In our breaker a toggle hangs from a lever that a latch holds down. Freed, the lever flies up and the contacts open. Please design that lever; 100,000 a year.

Datum: its pivot, a 4 mm pin; first figure toward the line end, second up, in mm, all latched.
- Sleeves on the pivot leave it a gap of 2.2.
- The toggle hangs on a 4 mm rivet at (-15.3, 5.3).
- The latch's face, sloped 12 degrees, bears down on it at (-30.6, -11.0) with up to 200 N, and must slide off when freed.
- Thrown up 18.6 degrees, it stops against a 4 mm pin at (-28.9, 4.4).
- For the reset, a 3 mm pin on the handle, at (-11.2, 10.9) with the handle at off, presses it down with about 350 N, sliding as it does. The pin must miss the thrown lever until the handle is past the middle of its travel.

Three places slide or strike under load: the nose at the latch, the horn under the reset pin and the flank at the stop. I blank the lever from C45 and harden it to 50 HRC, with a blackened surface to hold oil. It is 2 mm thick, which leaves 0.2 mm of play between the sleeves. Both holes are 4.1 mm.

The nose is round, with a radius of 0.8 mm, so the sloped latch face slides off it without digging in. From the body an arm drops to the nose. It is about 5.6 mm wide at its root: 200 N x 7.6 mm / 10.5 mm³ = 145 MPa, low for this steel.

The flank is a straight edge at 67 degrees, placed to lie against the stop pin after 18.6 degrees. On top, the horn has a face at 45 degrees for the reset pin. Behind it the edge falls away, so that the pin clears the thrown lever until just past the middle of the handle's travel: it meets it after about 14.4 of the 25.5 degrees from on to off.

CAD program (build123d, mm):

```python
"""Cradle: the lever of the brief, drawn latched, x toward the line end and y up.

Its pivot, the brief's datum, is at CRADLE = (18.2, 45), not at the origin. LEVER is the handle's pivot.
"""

from math import radians, tan
from build123d import *

PLATE = 2
PLAY = 0.1
LEVER = (2.3, 29)
CRADLE = (18.2, 45)
HANGER = (2.9, 50.3)
OFF = 5.5
PAST_OFF = 2.5
THROW = 18.6  # degrees from latched to the stop pin; opens the contacts fully, wherever the handle is held
PIN_D = 3
SHOULDER_D = 4
LEVER_BACK = -8
RESET = (7.3, 26.3)
NOSE = (-12.2, 33.2)
NOSE_R = 0.8
HORN_SLANT = 45
HORN_BACK = 18  # degrees; slant of the horn's back, so that the reset pin misses the thrown cradle until past the middle of the handle's travel
CUT = Mode.SUBTRACT


def shifted(origin, offset, angle=0):
    """The point at an offset from the origin, the offset turned by the angle."""
    return tuple(Vector(origin) + Vector(offset).rotate(Axis.Z, angle))[:2]


def seen_from(origin, point, angle=0):
    return shifted((0, 0), Vector(point) - Vector(origin), -angle)


RESET_PIN = shifted(LEVER, RESET, OFF)
STOP_PIN = shifted(LEVER, (LEVER_BACK - SHOULDER_D / 2, 22), OFF + PAST_OFF)  # stops the thrown cradle, and the handle just past off
HORN = shifted(RESET_PIN, (-PIN_D / 2, 0), HORN_SLANT)  # where the reset pin bears at OFF
HORN_CROWN = shifted(HORN, (0, -2), HORN_SLANT)
FLANK, FLANK_SLANT = shifted(CRADLE, seen_from(CRADLE, STOP_PIN), THROW), 67  # the thrown cradle's flank meets the stop pin
NOSE_TIP = shifted(NOSE, (2 * NOSE_R, 0), 150)
FLANK_TOP = shifted(FLANK, (11, -SHOULDER_D / 2), FLANK_SLANT)
FLANK_FOOT = (FLANK_TOP[0] - (FLANK_TOP[1] - NOSE_TIP[1]) / tan(radians(FLANK_SLANT)), NOSE_TIP[1])
CRADLE_OUTLINE = [(*NOSE_TIP, NOSE_R), (*shifted(NOSE_TIP, (3.2, 0), -60), 0.8), (-6.8, 31.2, 1.5), (-2, 40, 4), (22.4, 40.8, 4), (22.4, 49.9, 4),
                  (*shifted(HORN_CROWN, (0, -6.3), HORN_BACK), 2), (*HORN_CROWN, 8), (*shifted(HORN, (0, 1.3), HORN_SLANT), 0.6), (1, 54.4, 4),
                  (*FLANK_TOP, 4), (*FLANK_FOOT, 0.6)]


def outline(corners):
    """A polygon with its corners rounded."""
    with BuildSketch() as sketch:
        Polygon(*[corner[:2] for corner in corners], align=None)
        for x, y, *radius in corners:
            if radius:
                fillet(sketch.vertices().sort_by_distance((x, y, 0))[0], radius[0])
    return sketch.sketch


corners = CRADLE_OUTLINE
thickness = PLATE
holes = [(at, SHOULDER_D + PLAY) for at in (CRADLE, HANGER)]

with BuildPart() as piece:
    with BuildSketch():
        add(outline(corners))
        for centre, d in holes:
            with Locations(centre):
                Circle(d / 2, mode=CUT)
    extrude(amount=thickness / 2, both=True)

result = piece.part
```
